This part carries the output shaft of a pneumatic rotary actuator and joins its two cylinders. Measure from the shaft axis and mid-depth.

- Shaft: slides in from the front with two 47 mm bearings, outer faces 32 each side, and a 44 mm pinion between.
- Covers: 68 across, 3.7 thick, seated 35 from mid-depth, below the outer faces; four M4 screws on a 57 circle.
- Cylinders: axis 28.5 above the shaft and square to it. Tubes, 63 bore, seat 39 each side on 58 x 3 O-rings. Pistons come within 48.5. Four M8 screws per tube, on a 56.5 square, enter 10.
- Rack: 20 wide, 21 high, on the cylinder axis; goes in raised 5.
- Plates: M8 on 60 x 35 below, or a 60 square round the shaft; 6 mm dowels 56 apart, at mid-length or 44.5 up.
- M5 breather.

Each cylinder pulls 3,117 N. Build 200 a year.

At 200 a year no casting tool pays, so the housing is milled from a block of 6061-T6 and anodised. Without its spigots it measures 78 x 78 x 106 mm.

One 47 H7 bore runs right through. It forms both bearing seats, so they are in line, and the 44 mm pinion passes along it. The shaft lies 40.5 above the base, which leaves 17 mm under the bore.

The rack passage is 39 mm. With the rack raised 5, its upper corners lie 18.5 from the axis, 1 mm inside the wall.

Each tube slips over a spigot 62.92 across and 9 long, which ends 0.5 short of the piston. Its groove, 58.2 across, squeezes the 3 mm O-ring by a fifth.

The M8 holes for the cylinders are 14 deep with flat floors. They stop 1.5 mm from the bearing bore, and a drill's point would use up most of that. The covers sink into recesses 4 deep. The breather sits in a well in the rear face.

CAD program (build123d, mm):

```python
"""Housing. z = 0 is the base, under the middle of the block; the shaft axis lies at z = 40.5, and the front faces -y."""

import math
from build123d import *

BORE = 63  # honed and hard anodised cylinder tube, H9
AXIS_HEIGHT = 69  # tube axis above the base
SPIGOT_D = BORE - 0.08  # slip fit in the tube
SPIGOT_LEAD = 0.6
TUBE_RING_AT = 4.5  # middle of its groove from the tube's seat
TUBE_GROOVE_D = 58.2
TUBE_GROOVE_W = 4
EDGE = 0.7  # chamfer on the outer edges of housing and caps
LEAD = 0.5  # lead-in at bores and pilots
BREAK = 0.3  # broken edges, and the mouths of tapped holes
CORE = {4: 3.3, 5: 4.2, 6: 5, 8: 6.8, 10: 8.5}  # their tap drills
DRILL_POINT = 140
MODULE = 2
TEETH = 20
PITCH_R = MODULE * TEETH / 2
RACK_HEIGHT = 21  # over the teeth
RACK_PITCH_LINE = RACK_HEIGHT / 2 - MODULE  # below the tube axis
SHAFT_HEIGHT = AXIS_HEIGHT - RACK_PITCH_LINE - PITCH_R
HOUSING_LENGTH = 78
HOUSING_DEPTH = 78
HOUSING_HEIGHT = 106
HOUSING_SPIGOT = 9
PASSAGE_D = 39
ROD_HOLE_THREAD = 12
ROD_HOLE_DEPTH = 14  # flat floor, clear of the bearing seats
MOUNT_D = 8
MOUNT_THREAD = 12
MOUNT_DEPTH = 14.5
BASE_PATTERN = (60, 35)  # four M8 in the base
FACE_PATTERN = (60, 60)  # four M8 round the output shaft
DOWEL_D = 6  # two H7 holes in each mounting face locate the unit and take its torque
DOWEL_CORE = 5.8
DOWEL_REAMED = 10
DOWEL_DEPTH = 12
DOWEL_PITCH = 56
DOWEL_HEIGHT = 85  # of the pair in the output face
BREATHER_D = 5  # vents the gear chamber through the rear face
BREATHER_HEIGHT = 84
BREATHER_WELL_D = 13  # sinks it under the face, with room for a socket wrench
BREATHER_WELL = 4.5
VENT_THREAD = 8
VENT_DEPTH = 27
ROD_SQUARE = 56.5
ROD_D = 8
BEARING_OD = 47
COVER_D = 68
COVER_RECESS = 4  # cover and screw heads stay under the mounting face
COVER_RECESS_D = COVER_D + 0.4
COVER_SEAT = HOUSING_DEPTH / 2 - COVER_RECESS
COVER_PCD = 57
COVER_SCREW_D = 4
COVER_THREAD = 10
COVER_DRILL = 12


def out(distance):
    return Pos(0, 0, distance)


def corners(a, b):
    """The four corners of a rectangular hole pattern."""
    return [(u * a / 2, v * b / 2) for u, v in ((1, 1), (-1, 1), (-1, -1), (1, -1))]


ROD_HOLES = corners(ROD_SQUARE, ROD_SQUARE)
COVER_HOLES = corners(*[COVER_PCD * math.cos(math.radians(45))] * 2)
BASE_DOWELS = [(0, way * DOWEL_PITCH / 2) for way in (-1, 1)]
FACE_DOWELS = [(DOWEL_HEIGHT - SHAFT_HEIGHT, way * DOWEL_PITCH / 2) for way in (-1, 1)]


def half_section(*points):
    """Sketch of a turned shape through (diameter, z) points, to be revolved about Z."""
    with BuildSketch(Plane.XZ) as sketch:
        with BuildLine():
            Polyline([(d / 2, z) for d, z in points], close=True)
        make_face()
    return sketch.sketch


def band(inner, outer, middle, width):
    """Sketch of a plain ring or groove."""
    return half_section((inner, middle - width / 2), (outer, middle - width / 2), (outer, middle + width / 2), (inner, middle + width / 2))


def stepped_hole(*steps, lead=LEAD, pointed=True):
    """Cutter for a hole that goes down from z = 0 in (diameter, depth) steps, with a chamfered mouth and a drill's point."""
    points, top = [(0, 0)] + [(steps[0][0] + 2 * lead, 0)] * bool(lead), lead
    for d, depth in steps:
        points += [(d, -top), (d, -depth)]
        top = depth
    points.append((0, -top - pointed * steps[-1][0] / 2 / math.tan(math.radians(DRILL_POINT / 2))))
    with BuildPart() as hole:
        revolve(half_section(*points), Axis.Z)
    return hole.part


def tapped_hole(d, thread, depth, pointed=True):
    return stepped_hole((d, thread), (CORE[d], depth), lead=BREAK, pointed=pointed)


def spigot(length, way=1):
    """The spigot that a tube slips over, with its O-ring groove; it rises from z = 0."""
    with BuildPart() as part:
        revolve(half_section((0, 0), (SPIGOT_D, 0), (SPIGOT_D, way * (length - SPIGOT_LEAD)), (SPIGOT_D - 2 * SPIGOT_LEAD, way * length), (0, way * length)), Axis.Z)
        revolve(band(TUBE_GROOVE_D, BORE, way * TUBE_RING_AT, TUBE_GROOVE_W), Axis.Z, mode=Mode.SUBTRACT)
    return part.part


ENDS = [Location(Plane((0, 0, AXIS_HEIGHT), x_dir=(0, way, 0), z_dir=(way, 0, 0))) for way in (-1, 1)]
SIDES = [Location(Plane((0, 0, SHAFT_HEIGHT), x_dir=(0, 0, 1), z_dir=(0, way, 0))) for way in (-1, 1)]
UPRIGHT = Rot(-90, 0, 0)
BREATHER = Pos(0, HOUSING_DEPTH / 2 - BREATHER_WELL, BREATHER_HEIGHT) * UPRIGHT
TURNED_OVER = Rot(180, 0, 0)

with BuildPart() as housing:
    with BuildSketch(Plane.YZ) as outline:
        Rectangle(HOUSING_DEPTH, HOUSING_HEIGHT, align=(Align.CENTER, Align.MIN))
        chamfer(outline.vertices(), EDGE)
    extrude(amount=HOUSING_LENGTH / 2, both=True)
    chamfer([edge for face in housing.faces().filter_by(Axis.X) for edge in face.edges()], EDGE)
    end_faces = [end * Pos(0, 0, HOUSING_LENGTH / 2) for end in ENDS]
    with Locations(*end_faces):
        add(spigot(HOUSING_SPIGOT))
        with Locations(*ROD_HOLES):
            add(tapped_hole(ROD_D, ROD_HOLE_THREAD, ROD_HOLE_DEPTH, pointed=False), mode=Mode.SUBTRACT)
        with Locations((0, 0, HOUSING_SPIGOT)):  # rack passage
            add(stepped_hole((PASSAGE_D, HOUSING_LENGTH / 2 + HOUSING_SPIGOT), pointed=False), mode=Mode.SUBTRACT)
    with Locations(*[side * Pos(0, 0, HOUSING_DEPTH / 2) for side in SIDES]):
        add(stepped_hole((COVER_RECESS_D, COVER_RECESS), lead=BREAK, pointed=False), mode=Mode.SUBTRACT)
        with Locations((0, 0, -COVER_RECESS)):  # one bore is both bearing seats and the pinion's pocket
            add(stepped_hole((BEARING_OD, COVER_SEAT), pointed=False), mode=Mode.SUBTRACT)
            with Locations(*COVER_HOLES):
                add(tapped_hole(COVER_SCREW_D, COVER_THREAD, COVER_DRILL), mode=Mode.SUBTRACT)
    with Locations(*[TURNED_OVER * Pos(x, y) for x, y in corners(*BASE_PATTERN)], *[SIDES[0] * Pos(x, y, HOUSING_DEPTH / 2) for x, y in corners(*FACE_PATTERN)]):
        add(tapped_hole(MOUNT_D, MOUNT_THREAD, MOUNT_DEPTH), mode=Mode.SUBTRACT)
    with Locations(*[TURNED_OVER * Pos(x, y) for x, y in BASE_DOWELS], *[SIDES[0] * Pos(x, y, HOUSING_DEPTH / 2) for x, y in FACE_DOWELS]):
        add(stepped_hole((DOWEL_D, DOWEL_REAMED), (DOWEL_CORE, DOWEL_DEPTH), lead=BREAK), mode=Mode.SUBTRACT)
    with Locations(BREATHER):
        add(tapped_hole(BREATHER_D, VENT_THREAD, VENT_DEPTH), mode=Mode.SUBTRACT)
        with Locations(out(BREATHER_WELL)):
            add(stepped_hole((BREATHER_WELL_D, BREATHER_WELL), lead=BREAK, pointed=False), mode=Mode.SUBTRACT)

result = housing.part
```
